Where the two rotors of our vane vacuum pump meet, they share one plain bearing. It sits in a 55 mm hole through an iron partition 66 mm thick, and it must end flush with both faces: each rotor has a thrust collar, 52 mm across, that runs on the bearing's end. A 13 mm vane slot crosses each collar.

The iron journals measure 34.97 mm and come in from either side to 0.5 mm short of the middle. Oil arrives through a 4 mm drilling from straight above, at mid-thickness.

The rotors turn at 320 r/min, day and night for years, in oil at up to about 75 °C. The more heavily loaded one presses endwise with 220 N, and sideways with up to 1,100 N from gas and belts. Plan for 1,000 a year.

One bush has to carry two journals and two thrust faces on a small oil supply. I turn it from cast CuSn12 bronze tube, which runs well against iron journals.

It is 55.06 mm outside, so it presses into its 55 mm hole with 0.06 mm of grip. That also makes the ends wider than the 52 mm collars, which then run on bronze alone. After pressing, the ends are ground flush with the partition, and the bore, which the press fit has closed a little, is finished to 35 mm. The journals get 0.03 mm of play.

Oil enters by a 4 mm hole into a ring groove at mid-length. A groove 2 mm wide and 0.6 mm deep leads it along both journals, and one 3 mm wide crosses each end, as the collars would otherwise get only what leaks past.

Pressures are low: 1,100 N / (35 x 30.5 mm) = 1.0 MPa on the journal, and 220 N / 870 mm² = 0.25 MPa on the collar.

The part in build123d (millimetres):

```python
"""Middle bush. Carries both rotors' inner journals and thrust collars; oil enters between the journals, and grooves lead it along them and over both ends.
Its ends are ground flush with the partition, and reach past the collars; then it is bored to size there.
z runs along the bore from its middle; the pump's up is +y, where the oil comes in."""

from build123d import *

PARTITION_L = 66
OILWAY_D = 4
BUSH_PRESS = 0.06
STUB_D = 35
BUSH_D = 55
BUSH_L = PARTITION_L
BUSH_GROOVE_W = 2
BUSH_GROOVE_DEPTH = 0.6
THRUST_GROOVE_W = 3
UP = (0, 0, 1)
RIGHT = (1, 0, 0)
BACK = (0, 1, 0)


def facing(at, way):
    """A plane at a point, with its z along way; on upright planes its y points up."""
    return Plane(at, x_dir=RIGHT if abs(Vector(way).Z) == 1 else Vector(UP).cross(Vector(way)), z_dir=way)


def outline(points, plane=Plane.XY):
    """A sketch through corners (u, v) or (u, v, radius)."""
    corners = [p[:2] for p in points]
    if sum(a[0] * b[1] - a[1] * b[0] for a, b in zip(corners, corners[1:] + corners[:1])) < 0:
        corners.reverse()
    with BuildSketch(plane) as sketch:
        Polygon(*corners, align=None)
        for u, v, radius in (p for p in points if len(p) == 3):
            fillet(sketch.vertices().sort_by_distance((u, v, 0))[0], radius)
    return sketch.sketch


def turned(points, at=(0, 0, 0), way=UP, mode=Mode.ADD):
    """Revolves corners (r, z) about way through at."""
    frame = facing(at, way)
    revolve(outline(points, Plane(at, x_dir=frame.x_dir, z_dir=-frame.y_dir)), Axis(at, way), mode=mode)


def bored(points, at, way):
    """A round hole through corners (r, z), at one place or at each of a list."""
    with BuildPart() as tool:
        turned(points)
    with Locations([facing(place, way) for place in (at if isinstance(at, list) else [at])]):
        add(tool.part, mode=Mode.SUBTRACT)


def drill(at, way, d, depth, point=False):
    bored([(0, 0), (d / 2, 0), (d / 2, depth), (0, depth + 0.3 * d * point)], at, way)


bore, r, h = STUB_D / 2, (BUSH_D + BUSH_PRESS) / 2, BUSH_L / 2
with BuildPart() as bush:
    turned([(bore + 0.5, -h), (r - 0.3, -h), (r, 1 - h), (r, h - 1), (r - 0.3, h), (bore + 0.5, h), (bore, h - 0.5),
            (bore, 2), (bore + 1, 2), (bore + 1, -2), (bore, -2), (bore, 0.5 - h)])
    drill((0, 0, 0), BACK, OILWAY_D, BUSH_D)
    Box(BUSH_GROOVE_W, STUB_D / 2 + BUSH_GROOVE_DEPTH, BUSH_L, align=(Align.CENTER, Align.MIN, Align.CENTER), mode=Mode.SUBTRACT)
    with Locations((0, r, -h), (0, r, h)):
        Box(THRUST_GROOVE_W, 2 * r, 2 * BUSH_GROOVE_DEPTH, mode=Mode.SUBTRACT)

result = bush.part
```
